A belt pulley drives the wave generator of a robot's wrist reducer through this shaft. With the reducer's hub face as zero and plus into the reducer, the first bearing, 10 × 19 × 5 mm, lies from −6.5 to −1.5 and fixes the shaft endwise. A lip seal for a 12 mm track runs from −0.5 to 4.5. The wave generator has a plain 10 H6 bore from 6 to 14.8, and an identical second bearing follows to 19.8, with a wall at 20.3.

The pulley, bored 10 mm, fills −21.5 to −6.5. Peak torque is 0.5 Nm at up to 4,800 rpm, and the belt pulls sideways with about 60 N at −18. No cable passes through. The reducer's side runs in grease. Yearly requirement: 300 shafts.

With no cable to pass, the shaft can be solid. The belt pulls 14 mm from the first bearing, so bending is 0.84 Nm, about 16 MPa across the 8.2 mm left beside the keyway. Strength is easy; wear and fits decide the material. I use tempered 42CrMo4, turned and ground, which gives the seal's lip a smooth track.

A 12 mm collar from −1.5 to 6 gives the seal its track, stops the first bearing on one side and the wave generator on the other. The wave generator's bore has no key, so its seat is ground to 10.02 mm and holds by its press. Both bearing journals are 10.01 mm, and the pulley's end is 9.97 mm so that it slides on.

A 3 mm wide keyway, 10 mm long and 1.8 mm deep, drives from the pulley. The shaft ends at 19.8 mm, half a millimetre from the wall.

The model, in build123d:

```python
"""Small input shaft."""

from collections import namedtuple
from math import acos, atan2, cos, degrees, hypot, pi, radians, sin
from build123d import *

LEAD_IN = 0.5
PLAY = 0.03
BEARING_PRESS = 0.01
CAM_Z = 6
CAM_HUB = 0.8
Cap = namedtuple("Cap", "bearing outer width seal body plug press sleeve length head steady steady_outer overhang", defaults=[0] * 6)
SMALL_CAP = Cap(6800, 19, 5, 0, 25, 10, 0.03)
CAP_FLOAT = 0.5
CAP_SEAL_W = 4
STEADY_W = 4
Input = namedtuple("Input", "shaft outer width bore collar seal spigot land end cam cam_press teeth pitch belt pulley_hub face plate cap set_screw key")
SMALL = Input(10, 19, 5, 0, 12, 22, 36, -1.5, -9.5, 8, 0.02, 24, 3, 6, 4.5, -14.5, 5, SMALL_CAP, 3, (3, 10, 1.8))  # 6800 bearing, HTD 3M
CLIP = {47: (48.2, 1.5, 2.3), 37: (38.2, 1.5, 2.3), 27: (27.8, 1.2, 1.75), 19: (19.6, 1, 1.75)}  # rings without lugs, type SB: groove, thickness, width
CLIP_PLAY, CLIP_LAND = 0.1, 0.9  # beside a ring in its groove; between the groove and a pulley's end


def polar(r, angle, at=(0, 0)):
    return at[0] + r * cos(radians(angle)), at[1] + r * sin(radians(angle))


def tangents(circles):
    """An outline is a chain of circles (x, y, r), anticlockwise, r below zero for a hollow. Gives the outward normal's angle on the line that leaves each."""
    return [atan2(b[1] - a[1], b[0] - a[0]) - acos((a[2] - b[2]) / hypot(b[0] - a[0], b[1] - a[1])) for a, b in zip(circles, circles[1:] + circles[:1])]


def arcs_of(circles):
    """Start, middle and end of each arc of an outline."""
    normals, arcs = tangents(circles), []
    for (x, y, r), a, b in zip(circles, normals[-1:] + normals[:-1], normals):
        sweep = (b - a) % (2 * pi) if r > 0 else -((a - b) % (2 * pi))
        arcs.append([polar(r, degrees(a + sweep * f), (x, y)) for f in (0, 0.5, 1)])
    return arcs


ORIGIN = ((0, 0),)


def outline(circles, plane=Plane.XY, z=0):
    """The face inside an outline."""
    arcs = arcs_of(circles)
    edges = [e for arc, after in zip(arcs, arcs[1:] + arcs[:1]) for e in (Edge.make_three_point_arc(*arc), Edge.make_line(arc[2], after[0]))]
    return plane.offset(z) * Face(Wire(edges))


def polygon(points, plane=Plane.XY, z=0):
    return plane.offset(z) * Face(Wire.make_polygon(points))


def slab(circles, z0, z1, plane=Plane.XY, mode=Mode.ADD):
    extrude(outline(circles, plane, z0), z1 - z0, plane.z_dir, mode=mode)


def spin(profile, plane=Plane.XY, at=ORIGIN, mode=Mode.ADD):
    """Revolves a profile of (diameter, z)."""
    shape = Solid.revolve(polygon([(d / 2, z) for d, z in profile], Plane.XZ), 360, Axis.Z)
    add([plane.location * Pos(x, y) * shape for x, y in at], mode=mode)


def clip_z(kit):
    """Where the circlip meets the bearing that locates the shaft."""
    return kit.land - kit.width


def far_z(kit):
    """Where the floating bearing meets the wave generator."""
    return CAM_Z + kit.cam + CAM_HUB


def cap_floor(kit):
    return far_z(kit) + kit.cap.width + CAP_FLOAT + CAP_SEAL_W * bool(kit.cap.seal)


def teeth_z(kit):
    """The belt's track on the pulleys."""
    return kit.face - kit.belt - 1, kit.face


def pulley_end(kit, driven):
    """Where a pulley's teeth end, from its hub's face."""
    return -kit.belt - 1 - kit.cap.overhang * bool(driven)


def steady_z(kit):
    """Where the steady bearing meets its circlip, from the face of the driven pulley's hub."""
    return pulley_end(kit, True) + CLIP_LAND + CLIP_PLAY + CLIP[kit.cap.steady_outer][1]


def shaft_end(kit):
    """A hollow shaft stops short of the steady bearing."""
    return kit.face + steady_z(kit) + STEADY_W + CAP_FLOAT if kit.cap.sleeve else teeth_z(kit)[0]


def far_journal(kit):
    """On a hollow shaft it is ground fuller than the first, as the wave generator draws the wall in beside it."""
    return kit.shaft + kit.cam_press / 2


def shaft_profile(kit):
    low, top, c, cam = shaft_end(kit), cap_floor(kit) - CAP_FLOAT, LEAD_IN, kit.shaft + kit.cam_press
    end, journal, far = kit.shaft - PLAY, kit.shaft + BEARING_PRESS, far_journal(kit)
    return [(end - 2 * c, low), (end, low + c), (end, clip_z(kit) - c), (journal, clip_z(kit)), (journal, kit.land), (kit.collar - 1, kit.land), (kit.collar, kit.land + c), (kit.collar, CAM_Z), (cam, CAM_Z),
            (cam, far_z(kit) - c), (far, far_z(kit)), (far, top - c), (far - 2 * c, top), (kit.bore, top), (kit.bore, low)]


def key_outline(kit):
    """On the shaft's side, under the pulley's set screw."""
    wide, long, _ = kit.key
    top = kit.face + kit.pulley_hub - 1
    return [(0, top - wide / 2, wide / 2), (0, top - long + wide / 2, wide / 2)]


def key_floor(kit):
    return kit.shaft / 2 - kit.key[2]


kit = SMALL

with BuildPart() as part:
    spin(shaft_profile(kit))
    slab(key_outline(kit), key_floor(kit), kit.shaft, Plane.YZ, Mode.SUBTRACT)

result = part.part
```
